Two halves of a small clamping ring swing on this pin. Nobody should ever need to take it out, and its near end faces the player, so it should look finished.

Along the hinge axis, from the near face of the first knuckle, there are three knuckles, each 4 mm wide, with 0.15 mm between them: 12.3 mm in all. Their bores are 2.5 mm and their outsides 4.6 mm. The ring's nearest edge runs parallel to the axis, 2.6 mm away. It starts 0.85 mm before the first knuckle and ends 0.85 mm after the last.

With the clamp tight, the middle knuckle pulls sideways against the outer two with 360 N. The hinge swings freely through more than half a turn when the clamp is undone. It gets rain and sweat. One per product, 5,000 a year.

The pull puts the pin in double shear. At 2.4 mm diameter that is 360 / (2 x 4.5 mm²) = 40 MPa, which is low, and the 2.5 mm bores keep 0.1 mm of play for swinging.

I make it from nickel silver wire, which does not rust and can be headed cold. The near end is a ball of 4.6 mm diameter, 3.6 mm high, with a flat underside that seats on the first knuckle. A much larger ball would touch the ring, since only 0.3 mm is left beside it.

After fitting, the far end is peened to 3.5 mm diameter and 0.8 mm high. That is enough to cover the bore, and it stays clear of the ring's wall. The peened tail makes the pin permanent without a thread or clip.

The model, in CadQuery:

```python
"""Hinge pin. Ball head above z = 0; the tail is peened over behind the last knuckle."""

import cadquery as cq

KNUCKLE_W, KNUCKLE_PLAY = 4, 0.15
HINGE_W = 3 * KNUCKLE_W + 2 * KNUCKLE_PLAY
HINGE_PIN_D = 2.4
HINGE_BALL_D, HINGE_BALL_H = 4.6, 3.6
HINGE_PEEN_D, HINGE_PEEN_H = 3.5, 0.8

ball = (
    cq.Workplane("XY", origin=(0, 0, HINGE_BALL_H - HINGE_BALL_D / 2))
    .sphere(HINGE_BALL_D / 2)
    .intersect(
        cq.Workplane("XY").box(
            2 * HINGE_BALL_D, 2 * HINGE_BALL_D, 2 * HINGE_BALL_H, centered=(True, True, False)
        )
    )
)
shank = cq.Workplane("XY").circle(HINGE_PIN_D / 2).extrude(-HINGE_W)
tail = (
    cq.Workplane("XY")
    .workplane(offset=-HINGE_W)
    .circle(HINGE_PEEN_D / 2)
    .extrude(-HINGE_PEEN_H)
)

result = ball.union(shank).union(tail)
```
